- Brings one of four optical filters into a light beam 16 mm from its axis.
- Datum: the wheel's axis and its rear face, z = 0.
- Filters: 18 diameter, 6 thick, each held by a spring ring 0.8 thick and 18.6 across when free. Users push a filter out from behind.
- Drive: 20-tooth pinion, module 1, 40 from the axis, meshing at z 0 to 5; 200-step motor.
- Axle: 5.94 journal; head 9 diameter and 1.9 thick, its underside at z 15.
- Neighbours: bracket flanges 31.7 above and below the axis, and the bracket's web behind the wheel at z -0.7; a flat light guard at z 17.3, to be approached closely.
- Home sensor beyond the guard's edge, 25.8 from the axis; it reads a 6 x 3 magnet in the front face.
- Dark surfaces. Two per instrument, 800 a year.

A 40 mm centre distance with a 20-tooth pinion fixes 60 teeth. The 3:1 ratio makes a quarter turn 150 full motor steps, so each filter stops on a whole step.

The wheel is turned from aluminium 6061-T6, its seats are counterbored, and the teeth are hobbed. Hard anodising makes it dark and protects the teeth. The toothed rim is 5 mm wide. The body beside it is 56 mm across, below the 57.5 mm root circle, so the hob runs out freely.

The wheel is 17 mm thick, which brings its face to 0.3 mm from the light guard. A plain rear face would let it slide back 0.7 mm to the bracket's web, which opens the gap to 1.0 mm. So a boss 0.5 mm high stands on the rear face round the axle and leaves 0.2 mm to the web; the axle's head allows 0.1 mm forward, and the gap stays between 0.2 and 0.5 mm. The boss is 10 mm across and ends 3 mm short of the filters' apertures. Each filter lies in an 18.1 mm bore on a 1.5 mm lip with a 16 mm aperture. The bore widens to 19.5 mm starting 2 mm above the filter, so a 2 mm push frees the ring. The walls between seats are 3.1 mm.

A 9.5 mm counterbore sinks the axle's head below the face, and the magnet has its own pocket between two seats.

The model, in CadQuery:

```python
"""Filter wheel."""

import math
import cadquery as cq

WHEEL_TEETH = 60
BACKLASH = 0.15
GEAR_FACE = 5
WHEEL_T = 17
WHEEL_D = 56
BOSS_T = 0.5
BOSS_D = 10
FILTER = 18
FILTER_T = 6
FILTER_R = 16
FILTER_LIP = 1.5
AXLE_HEAD = 2.1
HOME_MAGNET = (22.5 * math.cos(math.radians(45)), 22.5 * math.sin(math.radians(45)))


def gear_outline(teeth):
    """Involute wheel of module 1 and 20 degrees, a tooth on +x."""
    base, root, tip = teeth / 2 * math.cos(math.radians(20)), teeth / 2 - 1.25, teeth / 2 + 1
    pitch = 2 * math.pi / teeth

    def involute(r):
        a = math.acos(min(base / r, 1))
        return math.tan(a) - a

    def polar(r, angle):
        return (r * math.cos(angle), r * math.sin(angle))

    def flank(r, s, k):
        half = (math.pi / 2 - BACKLASH) / teeth + involute(teeth / 2) - involute(r)
        return polar(r, k * pitch + s * half)

    outline = cq.Workplane("XY").moveTo(*flank(root, -1, 0))
    for k in range(teeth):
        outline = (
            outline.threePointArc(flank(teeth / 2, -1, k), flank(tip, -1, k))
            .threePointArc(polar(tip, k * pitch), flank(tip, 1, k))
            .threePointArc(flank(teeth / 2, 1, k), flank(root, 1, k))
            .threePointArc(polar(root, (k + 0.5) * pitch), flank(root, -1, k + 1))
        )
    return outline.close()


wheel = (
    gear_outline(WHEEL_TEETH)
    .extrude(GEAR_FACE)
    .union(cq.Workplane("XY").circle(WHEEL_D / 2).extrude(WHEEL_T))
    .union(cq.Workplane("XY").circle(BOSS_D / 2).extrude(-BOSS_T))  # it runs against the bracket's web
)

wheel = (
    wheel.faces(">Z")
    .workplane(origin=(0, 0, 0))
    .tag("top")
    .cboreHole(6, 9.5, AXLE_HEAD)
    .workplaneFromTagged("top")
    .polarArray(FILTER_R, 0, 360, 4)
    .cboreHole(FILTER - 2, FILTER + 0.1, WHEEL_T - FILTER_LIP)
    .workplaneFromTagged("top")
    .polarArray(FILTER_R, 0, 360, 4)
    .circle((FILTER + 1.5) / 2)
    .cutBlind(-(WHEEL_T - FILTER_LIP - FILTER_T - 2))  # pushed 2, the clip comes free
    .workplaneFromTagged("top")
    .pushPoints([HOME_MAGNET])
    .circle(6.1 / 2)
    .cutBlind(-3)
)

result = wheel
```
